Stacked 180 mm long, these sheets form the fixed magnetic core of a 7.5 kW servo motor.

- Outside: the stack is shrunk into two lands of an aluminium housing, one at each end of the stack, 20 mm long and 164.92 mm in bore, and should be 0.08 mm tight there. Between them the bore is 165.3 mm and filled with epoxy, which holds the core when the warm housing has let go at the lands.
- Inside: an eight-pole magnet rotor, 98.5 mm in diameter, turns at 1500 rpm. It can run up to 0.15 mm off centre.
- Winding: twelve coils, each round a single tooth, of 52 turns of 1.5 mm wire. A needle 3 mm wide lays the wire from the bore. Film 0.2 mm thick lines the slots, and the needle must still pass between finished coils.
- The sheets must hold together as one core before winding, and nothing may stand proud of the outside.
- The field alternates at 100 Hz; losses heat the winding, which may reach 130 °C.
- 360 a motor, 1,080,000 a year.

Over a million sheets a year call for a progressive die. At 100 Hz, 0.5 mm M400-50A with an insulating coat keeps eddy losses moderate without the price of thinner strip.

The outside is 165 mm for the shrink fit. The bore is 100 mm, which leaves 0.75 mm round the rotor, five times its possible shift. The twelve teeth have parallel flanks 14 mm apart, so the flux density stays even along them. Neighbouring teeth are 120° apart in phase, so the yoke's peak flux is 1/√3, or 58%, of a tooth's. At the teeth's flux density that takes 0.58 × 14 = 8.1 mm, and the yoke is about that deep at the slot corners.

The slot mouth is 3.6 mm, which gives the needle 0.3 mm a side. Each slot has about 411 mm². Two coils put 2 × 52 × 1.77 = 184 mm² of copper in it, a fill of 45%, and the rest goes to film, needle lane and the gaps between round wires.

Six grooves, 8 mm wide and 2 mm deep, take weld seams below the outside. They lie behind teeth, where about 7.5 mm of yoke is left between groove and slot corner. That is the narrowest yoke, and its flux density is some 8% above the teeth's, but only for a few millimetres.

The part in build123d (millimetres):

```python
"""Stator lamination."""

import math
from build123d import *

SHEET = 0.5  # with its insulating coat
STATOR_D, STATOR_BORE = 165, 100
TEETH, TOOTH_W, SLOT_FLOOR, TIP_AT, SLOT_OPENING, SLOT_R = 12, 14, 73.5, 52, 3.6, 0.8
NOTCHES, NOTCH_W, NOTCH_DEPTH = 6, 8, 2
HALF_PITCH = math.radians(180 / TEETH)


def slot_half_width(y):
    """The teeth have parallel flanks, so the slot between them widens outward."""
    return y * math.tan(HALF_PITCH) - TOOTH_W / 2 / math.cos(HALF_PITCH)


def slot_corners():
    """One slot about the y axis, from its mouth round and back: (x, y) or (x, y, radius)."""
    side = [(SLOT_OPENING / 2, STATOR_BORE / 2 - 2), (SLOT_OPENING / 2, TIP_AT), (slot_half_width(TIP_AT), TIP_AT, SLOT_R),
            (slot_half_width(SLOT_FLOOR), SLOT_FLOOR, SLOT_R)]
    return [*side, *[(-p[0], *p[1:]) for p in reversed(side)]]


def rounded_polygon(corners):
    with BuildSketch() as shape:
        Polygon(*[p[:2] for p in corners], align=None)
        for x, y, radius in (p for p in corners if len(p) == 3):
            fillet(shape.vertices().sort_by_distance((x, y, 0))[0], radius)
    return shape.sketch


def notch_corners():
    """A groove in the back of the core, for a weld seam."""
    floor, out = STATOR_D / 2 - NOTCH_DEPTH, STATOR_D / 2 + 2 * NOTCH_DEPTH
    return [(-NOTCH_W / 2, out), (-NOTCH_W / 2, floor), (NOTCH_W / 2, floor), (NOTCH_W / 2, out)]


with BuildPart() as lamination:
    with BuildSketch():
        Circle(STATOR_D / 2)
        Circle(STATOR_BORE / 2, mode=Mode.SUBTRACT)
        with PolarLocations(0, TEETH, 180 / TEETH):
            add(rounded_polygon(slot_corners()), mode=Mode.SUBTRACT)
        with PolarLocations(0, NOTCHES):
            add(rounded_polygon(notch_corners()), mode=Mode.SUBTRACT)
    extrude(amount=SHEET)

result = lamination.part
```
